In the base of an indoor robot, a battery of 164 × 380 × 108 mm and 8.6 kg must lie level, and slide out along its length for exchange. With the middle of the battery's foot as datum, the support rests on four posts with M6 threads at x = ±98, y = ±150, whose tops stand 23 mm above that foot; at each end a bracket that stops the battery stands level with the foot, on two M4 screws at x = ±25, y = ±207.5. The robot brakes at 2 m/s² and crosses 5 mm sills; 200 are needed a year.

The post tops lie higher than the battery's foot, so the support hangs between them: a channel with outward flanges, laser-cut from 2 mm aluminium and folded with four bends.

It is 166 mm wide inside, which leaves the battery 1 mm on each side to slide. The sides guide it over 360 mm. The floor runs on to 435 mm, past both ends of the battery, and carries the end brackets there. Its 5.4 mm holes take clinch nuts, because 2 mm of sheet is too thin for an M4 thread.

Each post carries about 21 N. With a lever of 14 mm to the side wall, and 30 mm of flange taking part, that gives 21 × 14 / 20 mm³ = 15 MPa, so even a jolt of several g is harmless. Two windows of 100 × 100 mm take weight out of the floor.

CAD program (CadQuery, mm):

```python
"""Battery cradle. A channel that hangs on four posts by its flanges; the straps, which are the end brackets, stand on its ends.
z = 0 is the underside of its floor, 2 mm below the battery's foot."""

import cadquery as cq

CLEAR = {3: 3.4, 4: 4.5, 5: 5.5, 6: 6.6, 8: 9}  # clearance holes


def corners(x, y, x0=0, y0=0):
    """Four places, mirrored about (x0, y0)."""
    return [(x0 + i * x, y0 + k * y) for i in (1, -1) for k in (-1, 1)]


BRACKET_T = 2  # sheet; an inside radius is one thickness
CLINCH_HOLE = 5.4  # for self-clinching nuts M4
BATTERY_W = 164
BATTERY_L = 380
CRADLE_W, CRADLE_H, CRADLE_FLANGE, CRADLE_SIDE_L = BATTERY_W + 2 + 2 * BRACKET_T, 25, 24, BATTERY_L - 20
CRADLE_WINDOW, CRADLE_WINDOW_PITCH = (100, 100, 15), 130
CRADLE_POSTS = corners(98, 150)
STRAP_FOOT = 26
STRAP_Y = BATTERY_L / 2 + 0.5 + BRACKET_T / 2
STRAP_SCREWS = [(x, -STRAP_Y - 16) for x in (-25, 25)]  # of the front strap

CRADLE_NUTS = [(x, end * y) for end in (1, -1) for x, y in STRAP_SCREWS]

x = CRADLE_W / 2
flange_x = x - BRACKET_T / 2 + CRADLE_FLANGE
top = CRADLE_H + BRACKET_T
half = [
    (x, 0),
    (x, CRADLE_H),
    (flange_x, CRADLE_H),
    (flange_x, top),
    (x - BRACKET_T, top),
    (x - BRACKET_T, BRACKET_T),
]

channel = (
    cq.Workplane("XZ")
    .polyline(half + [(-u, v) for u, v in half[::-1]])
    .close()
    .extrude(CRADLE_SIDE_L / 2, both=True)
)
# inside of the bends, then outside
channel = (
    channel.edges("|Y")
    .filter(lambda e: abs(e.Center().x) < x + 1 and 1 < e.Center().z < top - 1)
    .fillet(BRACKET_T)
)
channel = (
    channel.edges("|Y")
    .filter(lambda e: abs(e.Center().x) < x + 1 and not 1 < e.Center().z < top - 1)
    .fillet(2 * BRACKET_T)
)

floor = (
    cq.Workplane("XY")
    .rect(CRADLE_W - 6 * BRACKET_T, 2 * (STRAP_Y + STRAP_FOOT))
    .extrude(BRACKET_T)
    .edges("|Z")
    .fillet(6)
)

window_w, window_l, window_r = CRADLE_WINDOW
windows = (
    cq.Workplane("XY")
    .rarray(1, CRADLE_WINDOW_PITCH, 1, 2)
    .rect(window_w, window_l)
    .extrude(BRACKET_T)
    .edges("|Z")
    .fillet(window_r)
)

cradle = floor.union(channel).cut(windows)
for places, d in ((CRADLE_POSTS, CLEAR[6]), (CRADLE_NUTS, CLINCH_HOLE)):
    cradle = cradle.cut(cq.Workplane("XY").pushPoints(places).circle(d / 2).extrude(top))

result = cradle
```
